- Rocks a cross shaft by 10 degrees each way, 30 times a minute. The shaft carries two feelers and two fangs of a display figure.
- Datum: the shaft's axis, in the body's middle plane.
- Shaft: 12 mm, alloy steel; it may be cross-drilled.
- Its bushes end 10.5 mm to either side of the middle plane. The hub goes between them.
- A push rod ends in a ball with an 8 mm bore, 12 mm wide. Its centre is 63 mm from the shaft's axis and 16 mm to the left of the middle plane. It is screwed to the lever's left face.
- A visitor's hand on a feeler asks 40 N m of lever and shaft. Nothing may slip, and steel stays under 0.6 of yield.
- It must come apart for service.
- 50 a year, indoors.

The ball's inner face lies 16 − 6 = 10 mm from the middle plane, so the lever's left face does too. That clears the left bush by 0.5 mm. With 12 mm of thickness the other face lies at −2 mm, still between the bushes.

A flat lever from 12 mm S355 plate is enough: laser-cut, then drilled in a jig. Cutting needs no tooling, which suits 50 a year. The bore is 12 mm, and an M8 thread at 63 mm takes the ball's screw.

A set screw could slip under 40 N m, so a 5 mm spring pin goes across hub and shaft. It shears at 17.5 kN / 2 × 12 mm = 105 N m, and can be driven out. The plate leaves 3.5 mm of steel on each side of its hole.

The hub is 24 mm wide. Through bore and pin hole, 40 N m / 588 mm³ = 68 MPa, against 213. Toward the ball the lever tapers to about 19 mm.

CAD program (FreeCAD, mm):

```python
"""Palp lever. A spring pin clocks it on the shaft. A hand on a palp asks 40 N m of the pin, which shears at 105.

The origin lies on the shaft's axis in the lever's right face, 2 mm to the right of the body's middle plane; +z points to the left and +y to the ball."""

import FreeCAD as App
import Part
from FreeCAD import Vector

SHAFT_D = 12
PALP_LEVER = 63
LEVER_HUB = 12
LEVER_T = 12
CROSS_PIN = 5


def mirrored(half):
    """The corners of a whole outline, from those of its half at +x."""
    return [*half, *[(-x, y) for x, y in reversed(half)]]


ALONG = Vector(1, 0, 0)  # lays the pin hole's axis along x


def palp_lever_blank():
    corners = mirrored([(LEVER_HUB, -LEVER_HUB), (LEVER_HUB, LEVER_HUB), (9, PALP_LEVER + 9)])
    points = [Vector(x, y, 0) for x, y in corners]
    outline = Part.Face(Part.makePolygon(points + points[:1]))
    blank = outline.extrude(Vector(0, 0, LEVER_T))
    ends = [
        e for e in blank.Edges
        if abs(e.CenterOfMass.z - LEVER_T / 2) < 0.01 and abs(e.CenterOfMass.y - LEVER_HUB) > 1
    ]
    return blank.makeFillet(7, ends)


lever = palp_lever_blank()
lever = lever.cut(Part.makeCylinder(SHAFT_D / 2, LEVER_T + 2, Vector(0, 0, -1)))
lever = lever.cut(Part.makeCylinder(8 / 2, LEVER_T + 2, Vector(0, PALP_LEVER, -1)))
lever = lever.cut(Part.makeCylinder(CROSS_PIN / 2, 2 * LEVER_HUB + 2, Vector(-LEVER_HUB - 1, 0, LEVER_T / 2), ALONG))

result = lever
Part.show(result)
```
